- Front sheet of the hinged end door that covers a machine's electrical gear.
- Datum: floor level, on the door's vertical centre line, seen from outside. The frame opening is 1,018.4 mm wide, from 63.5 to 1,996.4 mm high.
- A sheet-metal cabinet, 970 mm wide and from 75 to 1,152 mm high, stands on it outside. Devices and wiring stand through the door's plane into it, within 430 mm of the centre line and between 230 and 1,050 mm.
- Behind the edge runs a welded frame of 19 mm tubes. The left one carries three hinges at 116, 1,028 and 1,940 mm, each on two M5 rivet nuts 36 mm apart. Their heads are 8 mm across, and they are set from outside once the door is painted.
- Latch: 22 mm barrel, 400 mm right of centre, 1,315 mm high.
- The finished door weighs about 45 kg.
- 40 a year.

The skin ties the cabinet to the tube frame, so it has to leave room for the devices and still keep a continuous rim. I use 1.52 mm DC01, laser cut flat. The welded tubes stiffen the edges, so nothing is folded.

The sheet is 1,012 mm wide, from 67 to 1,993 mm high, about 3 mm clear of the frame all round.

The opening is 920 mm wide, from 100 to 1,120 mm high. It clears the devices and wiring by 30 mm at each side. It also leaves a 23 mm lip inside the cabinet's sides, which carries their welds, and a 46 mm strip to the skin's edge that covers the tube. Its corners have a 10 mm radius, so they do not start cracks.

Six 9 mm holes let the rivet nuts pass through the skin to the tube. The latch gets a 22.5 mm hole. Powder coating follows welding.

The model, in CadQuery:

```python
"""Left door skin."""

import cadquery as cq

SHEET = 1.52
RIM = 19.05
CLEARANCE = {3: 3.4, 4: 4.5, 5: 5.5, 6: 6.6, 8: 9, 10: 11}
END_WIDTH = 1012
END_Z = (67, 1993)
END_HINGE_SCREWS = 36
LEFT_HINGES = (116, 1028, 1940)
STILE_U = (END_WIDTH - RIM) / 2
LATCH_U = 400
LATCH_Z = 1315
CABINET_OPENING, CABINET_OPENING_Z = (920, 1020), 610
BUTTON_HOLE = 22.5


def row(count, pitch):
    return [(k - (count - 1) / 2) * pitch for k in range(count)]


def hinge_heights(hinges):
    return [z + dz for z in hinges for dz in row(2, END_HINGE_SCREWS)]


def door_skin(side, hinges, span=END_Z, latch_z=LATCH_Z):
    return (
        cq.Workplane("XY")
        .moveTo(0, sum(span) / 2)
        .rect(END_WIDTH, span[1] - span[0])
        .pushPoints([(side * STILE_U, z) for z in hinge_heights(hinges)])
        .circle(CLEARANCE[8] / 2)
        .moveTo(-side * LATCH_U, latch_z)
        .circle(BUTTON_HOLE / 2)
        .extrude(SHEET)
    )


opening = (
    cq.Workplane("XY")
    .moveTo(0, CABINET_OPENING_Z)
    .rect(*CABINET_OPENING)
    .extrude(SHEET)
    .edges("|Z")
    .fillet(10)
)

result = door_skin(-1, LEFT_HINGES).cut(opening)
```
